In a window cleaning robot, one central fan draws air from two pads through a channel in the chassis. This part closes the channel and leads the air up to the fan. Heights count from the glass, and the fan axis is the origin. The channel is 48.4 mm wide with half-round ends centred at y = ±75, and a foam strip lies on its walls, whose tops are at 29.4 mm. The strip is 4 mm wide, 54.4 mm across its outer edges, and 2 mm thick, and works at 1.4 mm. Hubs of 19.6 mm pass up through the part at both end centres and end flush with its top, at 32.4 mm; each has a shoulder at 30.8 mm, 21.8 mm across. Bosses for 2.9 mm tapping screws at (±15, ±24) end at 30.8 mm. Ring gaskets over the hubs' ends, 18 to 30 mm across, need a flat face at 32.4 mm. The fan's gasket, 30.2 to 38 mm across, needs a rim at 55 mm. Flow is 6 L/s and vacuum up to 3.6 kPa. Make 60,000 a year.

Everything here is about airtight faces at fixed heights, so the part is a flat plate with a neck, moulded in one piece of ABS. A separate neck would add a joint to seal.

The plate lies between 30.8 and 32.4 mm, which sets its thickness at 1.6 mm. It is 57 mm wide with round ends, enough to cover the foam strip. The vacuum helps: 3.6 kPa on about 77 cm² presses the plate down with some 28 N. Four screws hold the middle, and the ring gaskets over the hubs press the ends down on the hubs' shoulders.

The neck's bore is 30.4 mm at the top, and 6 L/s passes there at about 8 m/s. That speed is worth only some 40 Pa. The wall is 2 mm thick at the rim, which gives the fan's gasket a land to press on. The bore widens downward by 1° a side, so its core pulls out from below. The holes for the hubs are 19.9 mm across, with 0.15 mm of room all round.

CAD program (FreeCAD, mm):

```python
"""Duct cover."""

import math
import FreeCAD as App
import Part
from FreeCAD import Vector

WALL = 2
THIN_WALL = 1.6  # the plate
DRAFT = 1
SLOPE = math.tan(math.radians(DRAFT))
PAD_Y = 75  # fan axis to each pad axis
BIG_CLEAR = 3.3
COVER_R = 28.5
COVER_Z = 30.8
COVER_TOP = COVER_Z + THIN_WALL
HUB_SPIGOT = 19.6
COVER_SCREWS = [(x, y) for x in (-15, 15) for y in (-24, 24)]
NECK_R = 15.2
THICK_FOAM = 3
THICK_SQUEEZE = 1
INLET_Z = 57


def both_ends(points):
    """Points measured from an end centre, +Y outward, placed at both ends and given from the fan axis."""
    return [(s * x, s * (y + PAD_Y)) for s in (1, -1) for x, y in points]


PAD_AXES = both_ends([(0, 0)])


def rod(d, z0, z1, x=0, y=0):
    return Part.makeCylinder(d / 2, z1 - z0, Vector(x, y, z0))


def post(d, root, tip):
    """A boss or core pin, d at its tip, drafted toward its root."""
    height = tip - root
    return Part.makeCone(d / 2 + SLOPE * height, d / 2, height, Vector(0, 0, root))


def racetrack(r, z0, z1):
    """A plate with straight sides, rounded about both pad axes."""
    a = Vector(r, -PAD_Y, z0)
    b = Vector(r, PAD_Y, z0)
    c = Vector(-r, PAD_Y, z0)
    d = Vector(-r, -PAD_Y, z0)
    outline = Part.Wire([
        Part.LineSegment(a, b).toShape(),
        Part.Arc(b, Vector(0, PAD_Y + r, z0), c).toShape(),
        Part.LineSegment(c, d).toShape(),
        Part.Arc(d, Vector(0, -PAD_Y - r, z0), a).toShape(),
    ])
    return Part.Face(outline).extrude(Vector(0, 0, z1 - z0))


def add_boss(floor, d, root, tip, foot=0.6):
    """A post that rises from a floor, rounded into it."""
    body = floor.fuse(post(d, root, tip)).removeSplitter()
    centre = Vector(0, 0, root)
    edges = [e for e in body.Edges if e.CenterOfMass.distanceToPoint(centre) < 1e-3]
    return body.makeFillet(foot, edges)


def make_duct_cover():
    neck_top = INLET_Z - THICK_FOAM + THICK_SQUEEZE
    cover = racetrack(COVER_R, COVER_Z, COVER_TOP)
    cover = add_boss(cover, 2 * (NECK_R + WALL), COVER_TOP, neck_top)
    holes = [post(2 * NECK_R, COVER_Z, neck_top)]
    holes += [rod(HUB_SPIGOT + 0.3, COVER_Z, COVER_TOP, x, y) for x, y in PAD_AXES]
    holes += [rod(BIG_CLEAR, COVER_Z, COVER_TOP, x, y) for x, y in COVER_SCREWS]
    return cover.cut(holes).removeSplitter()


result = make_duct_cover()
Part.show(result)
```
